- The upper half of a four-pivot prosthetic knee, which carries the thigh's alignment pyramid.
- Datum: shin tube axis, x rearward; z 0 at the upper front pivot; mm, knee straight.
- Front pivot (1, 0): 10 axle in two needle bearings, 14 outside, 10 long. Side bars outside, inner faces at y ±26.1, with 1 mm washers.
- Rear pivot (22, -8): 8 axle in two needle bearings, 12 outside, 10 long. Between them a link, 22 wide over its washers.
- Pyramid on x -17: its base, 43 across, sits at z 18. Below is an oblong shank, 16 fore and aft by 24, R4.5, 9 long, drawn down by an M10 bolt at 30 N m. It must not turn.
- Straight stop: a 16 bumper on the link, front face at x 12, z -28, pushes forward with 1.08 kN.
- Full flexion, 145°: lands on the link's back at 60 N m, cushioned first.
- 400 a year.

Everything from the thigh passes through this piece, so I mill it from 7075-T6 and bore both pivots in line from one side.

It is 50 mm wide. A 22.2 mm slot from x 12 rearward takes the link and leaves ears of 13.9 mm for the 10 mm bearings. The slot's floor does two more jobs: its lower end runs down as a tail that meets the bumper at z -28, and its upper part lands on the link's back in full flexion. Two 5 mm pockets there hold small cushions.

The pyramid stands in an oblong pocket 9.5 mm deep, which keys it against twist. Under it a 6.5 mm web takes the bolt. At 30 N m that is about 15 kN, or 94 MPa under an 18 mm washer.

The tight spot is between the bolt's 19 mm pocket and the front bearing bore, where 1.5 mm remain. The front is rounded to 50 mm diameter about the pyramid.

CAD program (CadQuery, mm):

```python
"""Knee head."""

import math
import cadquery as cq

CLEARANCE = {4: 4.5, 5: 5.5, 6: 6.6, 10: 11}  # holes for metric screws
LEAD_IN = 0.4
DOME_BASE = 18
UPPER_FRONT = (1, 0)
UPPER_REAR = (22, -8)
KNEE_W = 50
LINK_W = 21
WASHER_T = 1
WASHER_SUNK = 0.5
END_PLAY = 0.1
WASHER_Y = LINK_W / 2 - WASHER_SUNK
SLOT_W = 2 * (WASHER_Y + WASHER_T + END_PLAY)
BEARING_D = 14
REAR_BEARING_D = 12
BEARING_PRESS = 0.04
FRONT_SEAT, REAR_SEAT = BEARING_D - BEARING_PRESS, REAR_BEARING_D - BEARING_PRESS
PYRAMID_X, HEAD_TOP, HEAD_SLOT_X, TAIL_ROOT = -17, DOME_BASE, 12, -20
SHANK_W = 16
SHANK_L = 24
SHANK_R = 4.5
SHANK_SEAT = 8.5
BOLT_SEAT = 2
BOLT_POCKET = 19
BUMPER_D = 5
BUMPER_Y = 7
BUMPER_Z = 10
BUMPER_SUNK = 6
BULGE_D, BULGE_L = 7, 2.5  # room for them to be pressed flush
HEAD_FRONT = PYRAMID_X - KNEE_W / 2 - 1
HEAD_OUTLINE = [(HEAD_FRONT, HEAD_TOP, 0), (HEAD_FRONT, 13, 0), (-21, -17, -14), (7, -32, 4.5), (11, -32, 4.5),
                (23, -26, -6.5), (*UPPER_REAR, 11), (12, HEAD_TOP - 8, 8)]
SIDES = (1, -1)


def belt(circles, plane="XZ"):
    """The outline that runs round the circles on their common tangents."""
    pairs = list(zip(circles, circles[1:] + circles[:1]))
    normals = [math.atan2(b[1] - a[1], b[0] - a[0]) - math.acos((a[2] - b[2]) / math.dist(a[:2], b[:2])) for a, b in pairs]

    def at(circle, angle):
        x, y, r = circle
        return x + r * math.cos(angle), y + r * math.sin(angle)

    outline = cq.Workplane(plane).moveTo(*at(circles[0], normals[0]))
    for (a, b), here, then in zip(pairs, normals, normals[1:] + normals[:1]):
        outline = outline.lineTo(*at(b, here))
        s = b[2]
        if s:
            sweep = math.copysign((math.copysign(1, s) * (then - here)) % math.tau, s)
            outline = outline.threePointArc(at(b, here + sweep / 2), at(b, then))
    return outline.close()


def cross_bore(pivot, d, width):
    """A bore along y through a piece of that width, with a lead-in at both mouths."""
    r, h = d / 2, width / 2
    return (
        cq.Workplane("XY", origin=(pivot[0], 0, pivot[1]))
        .polyline([(0, -h), (r + LEAD_IN, -h), (r, LEAD_IN - h), (r, h - LEAD_IN), (r + LEAD_IN, h), (0, h)])
        .close()
        .revolve(360, (0, 0, 0), (0, 1, 0))
    )


def block(x0, x1, y0, y1, z0, z1):
    return cq.Workplane("XY").box(x1 - x0, y1 - y0, z1 - z0, centered=False).translate((x0, y0, z0))


head = belt(HEAD_OUTLINE).extrude(KNEE_W / 2, both=True)

round_front = block(-50, PYRAMID_X, -30, 30, -40, 20).cut(
    cq.Workplane("XY", origin=(PYRAMID_X, 0, -50)).circle(KNEE_W / 2).extrude(80)
)
head = head.cut(round_front)

head = head.cut(cross_bore(UPPER_FRONT, FRONT_SEAT, KNEE_W))
head = head.cut(cross_bore(UPPER_REAR, REAR_SEAT, KNEE_W))

head = head.cut(block(HEAD_SLOT_X, 40, -SLOT_W / 2, SLOT_W / 2, -40, 20))
for y in (SLOT_W / 2, -SLOT_W / 2 - KNEE_W):
    head = head.cut(block(-30, 40, y, y + KNEE_W, -40, TAIL_ROOT))

shank = (
    cq.Workplane("XY", origin=(PYRAMID_X, 0, SHANK_SEAT))
    .rect(SHANK_W, SHANK_L)
    .extrude(HEAD_TOP)
    .edges("|Z")
    .fillet(SHANK_R)
)
head = head.cut(shank)

bolt = cq.Workplane("XY", origin=(PYRAMID_X, 0, -40))
head = head.cut(bolt.circle(BOLT_POCKET / 2).extrude(40 + BOLT_SEAT))
head = head.cut(
    cq.Workplane("XY", origin=(PYRAMID_X, 0, -40)).circle(CLEARANCE[10] / 2).extrude(40 + HEAD_TOP)
)

for d, depth in ((BULGE_D, BULGE_L), (BUMPER_D, BUMPER_SUNK)):
    head = head.cut(
        cq.Workplane("YZ", origin=(HEAD_SLOT_X, 0, BUMPER_Z))
        .pushPoints([(side * BUMPER_Y, 0) for side in SIDES])
        .circle(d / 2)
        .extrude(-depth)
    )

result = head
```
